- The stiff inside of a robot's fingertip; it carries a touch sensor and a rubber skin.
- Datum: centre of the finger link's end face, 20 × 30; z out to the tip, −x the gripping side, y across.
- Link: a socket 12 in diameter and 9.5 deep, crossed by an M2.5 screw along y, 5.5 inside the face.
- Skin outside: x −10 to 10 and y ±14.5 at the face; x −10 to 6.5 and y ±13 at z 25; x −10 to 2 and y ±10.5 at z 37; it ends at z 46. The rubber needs about 2 mm.
- Sensor: film 12 × 26 × 0.4, its outer face at x −7.8, from z 5 to 31.
- Its flat lead, 3 wide, leaves the link at x −4.2, y 8.4, and plugs in behind the film.
- Load: 56 N across the tip.
- 60 a year.

The core follows the skin's outside at 2.2 mm depth, so the rubber is even round the sides and thicker only at the very tip. That curved body also needs a hidden way for the lead. I print it in PA12, since sixty a year don't carry a mould with side cores.

A spigot of 11.7 mm enters the socket by 9 mm, and the cross screw holds it. At its root the load gives 56 × 46 = 2580 N mm. The lead's slot runs right under the spigot there, so I count only the part of the round from x −3.4 on. That has 107 mm³, so the stress is 24 MPa, about half of what the nylon bears.

The film lies in a flat seat 0.4 mm deep, flush with the core, so the rubber doesn't show its edge. A 1.6 mm slot leads the flat lead across from the link's hole, and a small pocket behind the film takes its plug.

The model, in build123d:

```python
"""Fingertip core, in the finger link's own axes: the origin is the link's pivot, 25 behind its end face, and the tip points to -z.
Against the brief's datum it is turned half round about x, so y changes its sign too."""

import math
from functools import cache
from build123d import *

DIGIT_W = 30
TIP_L = 71
TIP_LINK_L = 25
FLEX_AT = (-4.2, -8.4)
FLEX_HOLE = 4
FINGERTIP_ROWS = [(-TIP_LINK_L, -10, 10, -14.5, 14.5, 6), (-36, -10, 9.4, -14.2, 14.2, 8), (-50, -10, 6.5, -13, 13, 7.8), (-62, -10, 2, -10.5, 10.5, 5.7),
                  (-68, -9.4, -1.2, -7.5, 7.5, 3.9), (-TIP_L, -7.5, -4, -3.5, 3.5, 1.6)]
CUT = Mode.SUBTRACT
UP = (Align.CENTER, Align.CENTER, Align.MIN)
X = Vector(1, 0, 0)
Y = Vector(0, 1, 0)
SIDE = Plane.YZ  # sketches in y and z


def spot(at, out, x=None):
    """A place on a face: its z points out of the material."""
    out = Vector(out).normalized()
    return Plane(at, x_dir=x or (Y if abs(out.X) > 0.9 else X - out * out.X), z_dir=out).location


def pad(plane, u0, u1, v0, v1, r=0):
    with BuildSketch(plane) as sketch:
        with Locations(((u0 + u1) / 2, (v0 + v1) / 2)):
            RectangleRounded(u1 - u0, v1 - v0, r) if r else Rectangle(u1 - u0, v1 - v0)
    return sketch.sketch


def level(z):
    return Plane.XY.offset(z)


def flowing(rows, grow=0, count=18):
    """Rounded sections at even steps, on curves through the rows that never overshoot them."""
    steps = [math.dist(a[:5], b[:5]) for a, b in zip(rows, rows[1:])]
    rates = [[(v - u) / h for u, v in zip(a, b)] for a, b, h in zip(rows, rows[1:], steps)]
    slopes = [rates[0], *([2 * p * q / (p + q) if p * q > 0 else 0 for p, q in zip(a, b)] for a, b in zip(rates, rates[1:])), rates[-1]]
    sections = []
    for i in range(count):
        s, k = i * sum(steps) / (count - 1), 0
        while k < len(steps) - 1 and s > steps[k]:
            s, k = s - steps[k], k + 1
        t, h = s / steps[k], steps[k]
        z, x0, x1, y0, y1, r = [(1 + 2 * t) * (1 - t) ** 2 * a + t * (1 - t) ** 2 * h * p + t * t * (3 - 2 * t) * b + t * t * (t - 1) * h * q for a, b, p, q in zip(rows[k], rows[k + 1], slopes[k], slopes[k + 1])]
        sections.append(pad(level(z), x0 - grow, x1 + grow, y0 - grow, y1 + grow, min(r, (x1 - x0) / 2 - 0.15, (y1 - y0) / 2 - 0.15) + grow))
    return sections


@cache
def bit(*steps):
    """The room that a drilled hole takes, as (diameter, depth) from its mouth down."""
    points = [(0, 0, -steps[0][1]), *((d / 2, 0, -depth) for d, depth in steps), (0, 0, -steps[-1][1])]
    return Solid.revolve(Face(Wire.make_polygon([p for p, q in zip(points, points[1:] + points[:1]) if p != q])), 360, Axis.Z)


def plain(d, depth):
    return bit((d, 0), (d, depth))


def holes(tool, places):
    with Locations(*places):
        add(tool, mode=CUT)


TIP_SCREW = spot((0, DIGIT_W / 2, 5.5 - TIP_LINK_L), Y)
TIP_SOCKET, TIP_SOCKET_L = 12, 9.5
SENSOR = dict(w=12, z0=-30, z1=-56, t=0.4, x=-7.8)


@cache
def fingertip_room():
    with BuildPart() as room:
        loft(flowing(FINGERTIP_ROWS[:4] + [(-66.5, -9.8, 0, -8.5, 8.5, 4.5)], -2.2, 10))
    return room.part


with BuildPart() as core:
    add(fingertip_room())
    with Locations((0, 0, -TIP_LINK_L)):
        Cylinder(TIP_SOCKET / 2 - 0.15, TIP_SOCKET_L - 0.5, align=UP)
    extrude(pad(SIDE.offset(SENSOR["x"] + SENSOR["t"]), -SENSOR["w"] / 2 - 0.2, SENSOR["w"] / 2 + 0.2, SENSOR["z1"] - 0.2, SENSOR["z0"] + 0.2), -3, mode=CUT)
    extrude(pad(SIDE.offset(FLEX_AT[0]), FLEX_AT[1] - FLEX_HOLE / 2, FLEX_HOLE / 2, SENSOR["z0"] - 5, -TIP_LINK_L), 0.8, both=True, mode=CUT)  # way for the flat lead
    extrude(pad(SIDE.offset(FLEX_AT[0]), -FLEX_HOLE / 2, FLEX_HOLE / 2, SENSOR["z0"] - 5, SENSOR["z0"] - 1), -6, mode=CUT)  # and room for its plug behind the sensor
    holes(plain(2.6, DIGIT_W), [TIP_SCREW])

result = core.part
```
